A float's spine, a 22 mm aluminium tube, lies across the tops of two 6061 angle rails and touches each only along a line. I need a part that joins tube and rail properly, one at each crossing.

From the tube's axis: the rail's top face is 11 below, its lower edge 36 below, and it ends 8 beyond the axis on the outboard side. Its web is 2 thick, with a flat outer face. Foam surrounds the crossing; keep within 20 outboard of the axis, 6 out from the web, and no higher than the axis. Each crossing carries 35 N up or down as waves lift the float. The frame is welded and anodised, and works in seawater. Quantity: 192 a year.

A tube resting on a flange gives a weld almost nothing to hold. A hole through the rail is no way out, as the tube lies above it. So I lap a 3 mm plate onto the web's outer face and let it rise to the tube's axis, with a half-round seat of 11 mm radius. The tube is then held round its lower half.

The plate is 6061, laser cut, so it welds to both neighbours and anodises with them. It stops 3 mm short of the rail's bottom edge and, inboard of the tube, of its top edge, which leaves a ledge for the fillet weld. Along the rail it runs from the end to 55 mm inboard, so the 35 N acts on a long weld.

Beside the tube, 6 mm of metal is left on each side. The outboard horn ends 17 mm from the axis, inside the foam's limit. Corners are rounded to 3 mm.

CAD program (OpenSCAD, mm):

```openscad
// Spine saddle. A lap plate on a rail's web. The spine's axis is the origin; x points inboard along the rail, y up.

$fn = 96;

LUG_CORNER = 3;
RAIL = 25;
RAIL_TOP = RAIL / 2;
FLOAT_REACH = 660;
RAIL_FOOT = FLOAT_REACH + 8;
SPINE_D = 22;
FLOAT_RISE = RAIL_TOP + SPINE_D / 2;

// partly inside the float, from the spine's axis; a weld runs in the inset
SADDLE_T = 3;
SADDLE_HORN = 17;
SADDLE_NOSE = 55;
SADDLE_INSET = 3;

top = RAIL_TOP - FLOAT_RISE - SADDLE_INSET;
bottom = SADDLE_INSET - RAIL_TOP - FLOAT_RISE;

// Rounds the outer and inner corners of a profile.
module rounded(r) {
    offset(r = r) offset(r = -2 * r) offset(delta = r) children();
}

module outline() {
    difference() {
        rounded(LUG_CORNER)
            polygon([
                [-SADDLE_HORN, 0],
                [-SADDLE_HORN, top],
                [FLOAT_REACH - RAIL_FOOT, bottom],
                [SADDLE_NOSE, bottom],
                [SADDLE_NOSE, top],
                [SADDLE_HORN - top, top],
                [SADDLE_HORN, 0]
            ]);
        circle(d = SPINE_D);
    }
}

linear_extrude(height = SADDLE_T) outline();
```
